Sixty blocks a year distribute and oil 10 bar air, 3 m³/min, in a pipe robot. With x from the centre line, y back from the front axle and z from the floor, it hangs on the rear wall at y 376 by M5 screws at (18, 102) and (40, 102) below an M22 x 1.5 inlet at x 29, z 118; a cutter valve on top has 13 mm ports at x 29, y 326 and 352 and M4 screws at x 17.5 and 40.5, y 339, and a small valve at x 12 has its port at y 358, z 118, with M3 screws at y 335 and 365, z 108. A 16 mm air pipe leaves forward at x 43, z 128, a 30 mm oil bowl hangs at (29, 298), and a 13 mm filler neck with a 4 mm wick comes down at (35.5, 298), while gears fill x 47 to 57 up to z 110.

This is a piece made of crossing holes, so it is milled from brass bar and drilled from five sides. Brass C360 drills cleanly and does not rust in wet air.

The body stays within x 46 beside the gears. Above them, from z 117, it widens to x 54 and gives the air pipe its seat.

Air enters at the rear, rises into the valve and comes down again at y 326. From there one slanted 11 mm gallery runs straight to the pipe. It crosses the filler hole, so the wick hangs in the stream, and no plugged cross hole is needed. At full flow, 4.5 l/s over 95 mm² gives 47 m/s.

A 3 mm hole joins the small valve to the inlet ahead of the cutter valve, so it has air even when the cutter is shut off. Flat joints have recesses for O-rings, and the round seats for pipe and neck have lead-ins that do not shave them.

The part in build123d (millimetres):

```python
"""Valve block."""

import math
from collections import namedtuple
from itertools import chain
from build123d import *

X, Y, Z = Vector(1, 0, 0), Vector(0, 1, 0), Vector(0, 0, 1)
REAR = 386
END_WALL = 10
ROOM_REAR = REAR - END_WALL
GALLERY = 13
HOSE_X = 29
GALLERY_Z = 118
PIPE = (43, 128)
PIPE_D = 16
PIPE_SEAT = 10
BLOCK_X, BLOCK_Y, BLOCK_Z = (12, 46), (276, ROOM_REAR), (96, 134)
OUTLET_SIDE, OUTLET_BACK, OUTLET_Z = 54, 311, (117, 140)  # the part of the valve block that holds air pipe and filler neck
OILER_Y, VALVE_PORTS_Y, PILOT_PORT_Y = 298, (326, 352), 358
FILLER = (35.5, OILER_Y)
NECK_D = 13
NECK_SEAT = 6.5
BLOCK_SCREWS, VALVE_SCREWS, PILOT_SCREWS = [(18, 102), (40, 102)], [(17.5, 339), (40.5, 339)], [(335, 108), (365, 108)]
Step = namedtuple("Step", "kind d depth pitch", defaults=[0])
PITCH = {2.5: 0.45, 3: 0.5, 4: 0.7, 5: 0.8, 6: 1, 8: 1.25, 10: 1.5, 14: 2}
SUB = Mode.SUBTRACT
RING_LEAD = 0.7
RING_LEAD_ANGLE = 30
PORT_LEAD = 0.4


def through(d, depth):
    return [Step("through", d, depth)]


def blind(d, depth):
    return [Step("blind", d, depth)]


def counterbore(d, depth):
    return [Step("counterbore", d, depth)]


def flat_bottom(d, depth):
    return [Step("flat", d, depth)]


def ring_recess(bore):
    """For an O-ring of 1.5 cord that seals a joint face round a hole."""
    return counterbore(bore + 3, 1.15)


def seat(d, depth):
    """Bored H7, with a lead-in."""
    return [Step("seat", d, depth)]


def lead_in(d, width=RING_LEAD):
    return [Step("lead", d, width)]


def ring_port(d, depth):
    """For an O-ring that lies in a plug's thread relief."""
    return lead_in(d, PORT_LEAD) + counterbore(d, depth)


def ring_seat(d, depth):
    """Bored H7, with a lead-in that squeezes an O-ring without shaving it."""
    return lead_in(d) + seat(d, depth)


def tapped(d, depth, pitch=None, open_end=False):
    pitch = pitch or PITCH[d]
    return [Step("tap", d, depth, pitch)] + ([] if open_end else blind(round(d - pitch + 0.01, 1), depth + 2 * pitch))


def at_x(x, spots):
    return [(x, y, z) for y, z in spots]


def at_y(y, spots):
    return [(x, y, z) for x, z in spots]


def at_z(z, spots):
    return [(x, y, z) for x, y in spots]


def facing(point, way, x=None):
    return Plane(point, x_dir=x, z_dir=way).location


def all_facing(points, way, frame=Location()):
    return [frame * facing(point, way) for point in points]


def spun(rim):
    """A solid turned about Z from (radius, z) corners."""
    rim = [p for p, before in zip(rim, rim[-1:] + rim) if math.dist(p, before) > 1e-6]
    return Solid.revolve(Face(Wire.make_polygon([(r, 0, z) for r, z in rim])), 360, Axis.Z)


def drill(points, way, *steps, above=0):
    """Stepped holes that enter at the points, from the side that way points to."""
    rim, level = [(0, above)], above
    for step in chain(*steps):
        r = step.d / 2
        if step.kind == "lead":
            rim.append((r + step.depth, level))
            level -= step.depth / math.tan(math.radians(RING_LEAD_ANGLE))
            rim.append((r, level))
            continue
        if step.kind == "countersink":
            rim += [(r, level), (r - step.depth, -step.depth)]
        elif step.kind == "seat" and level == 0:
            rim += [(r + 0.5, 0), (r, -0.5), (r, -step.depth)]
        else:
            rim += [(r, level), (r, -step.depth)]
        level = -step.depth
    rim.append((0, level - 0.3 * step.d * (step.kind == "blind")))
    with Locations(*all_facing(points, way)):
        add(spun(rim), mode=SUB)


def block(xs, ys, zs, mode=Mode.ADD):
    with Locations((sum(xs) / 2, sum(ys) / 2, sum(zs) / 2)):
        Box(*[abs(b - a) for a, b in (xs, ys, zs)], mode=mode)


SLANT_END = Vector(HOSE_X + 1, VALVE_PORTS_Y[0], GALLERY_Z + 2)
SLANT = Vector(PIPE[0], BLOCK_Y[0] + PIPE_SEAT / 2, PIPE[1]) - SLANT_END  # the gallery from the cutter valve, past the wick, to the air pipe

(front, back), (bottom, top) = BLOCK_Y, BLOCK_Z
with BuildPart() as part:
    block(BLOCK_X, BLOCK_Y, BLOCK_Z)
    block((BLOCK_X[0], OUTLET_SIDE), (front, OUTLET_BACK), OUTLET_Z)
    with BuildSketch(Plane.XY.offset(OUTLET_Z[0])):  # above the gears its side widens toward the outlet
        Polygon((BLOCK_X[1], OUTLET_BACK), (OUTLET_SIDE, OUTLET_BACK), (BLOCK_X[1], back), align=None)
    extrude(amount=top - OUTLET_Z[0])
    drill([(HOSE_X, back, GALLERY_Z)], Y, ring_recess(23), tapped(22, 13, 1.5, True), flat_bottom(20.5, 16), blind(14.5, back - VALVE_PORTS_Y[1] + 3))
    drill(at_y(front, [PIPE]), -Y, ring_seat(PIPE_D, PIPE_SEAT), flat_bottom(GALLERY, PIPE_SEAT + 4))
    drill([SLANT_END + SLANT], SLANT.normalized(), flat_bottom(11, round(SLANT.length)))
    drill([(HOSE_X, y, top) for y in VALVE_PORTS_Y], Z, ring_recess(14), blind(GALLERY, top - GALLERY_Z))
    drill(at_z(OUTLET_Z[1], [FILLER]), Z, ring_seat(NECK_D, NECK_SEAT), through(9, OUTLET_Z[1] - bottom - 11))
    drill([(HOSE_X, OILER_Y, bottom)], -Z, ring_port(30.2, 2.4), tapped(30, 8.5, 1.5, True), flat_bottom(28.5, 11))
    drill([(BLOCK_X[0], PILOT_PORT_Y, GALLERY_Z)], -X, ring_recess(4), through(3, HOSE_X - BLOCK_X[0]))
    drill(at_z(top, VALVE_SCREWS), Z, tapped(4, 9.2))
    drill(at_x(BLOCK_X[0], PILOT_SCREWS), -X, tapped(3, 5))
    drill(at_y(back, BLOCK_SCREWS), Y, ring_recess(6), tapped(5, 11.5))

result = part.part
```
